Sixteen a year are needed to close the access holes of a rover's chain cases. Staff open them in the field to reach a chain.

- The hole is 100 mm in diameter, in a flat plate. Four M6 threads lie round it on a 116 mm circle, 90° apart.
- A 2 mm rubber gasket lies between, and is to be squeezed to 1.7 mm.
- A gearbox flange stands 72 mm from the hole's centre.
- A tyre turns past, so nothing may rise more than 20 mm from the plate, screw heads included.
- It keeps grease in, and keeps out abrasive dust, rain and thrown stones.

A flat disc does the job. It is laser cut from 6 mm 5052 sheet, so it needs no tooling, and tumbling takes the sharp edge off for the hands that lift it.

At 132 mm in diameter it laps the hole by 16 mm all round. The screws run down the middle of that land, with rubber on both sides of them. The disc's edge stays 6 mm off the gearbox flange.

The four screws are 82 mm apart. The 6 mm thickness is there to keep the rim from bowing between them as the gasket is squeezed, and it takes stones as well.

With the gasket and low button heads the stack rises about 11 mm, well inside the 20 mm that the tyre leaves. The 6.6 mm holes let the disc go on in any of four positions.

The part in FreeCAD (millimetres):

```python
"""Hand cover."""

import FreeCAD as App
import Part
from FreeCAD import Vector
from math import cos, radians, sin

COVER_LAP = 16
COVER_T = 6
HAND_D = 100
CLEAR = {3: 3.4, 4: 4.5, 5: 5.5, 6: 6.6, 8: 9, 10: 11, 12: 12.5, 16: 16.5}


def polar(r, angle):
    return r * cos(radians(angle)), r * sin(radians(angle))


def ring_of(d, count, start=0):
    return [polar(d / 2, start + 360 * k / count) for k in range(count)]


def drill(shape, z, spots, d, depth):
    """Holes that start at height z and go down."""
    holes = [Part.makeCylinder(d / 2, depth, Vector(x, y, z - depth)) for x, y in spots]
    return shape.cut(holes)


HAND_RING = ring_of(HAND_D + COVER_LAP, 4, 45)

cover = Part.makeCylinder(HAND_D / 2 + COVER_LAP, COVER_T)
result = drill(cover, COVER_T, HAND_RING, CLEAR[6], COVER_T)
Part.show(result)
```
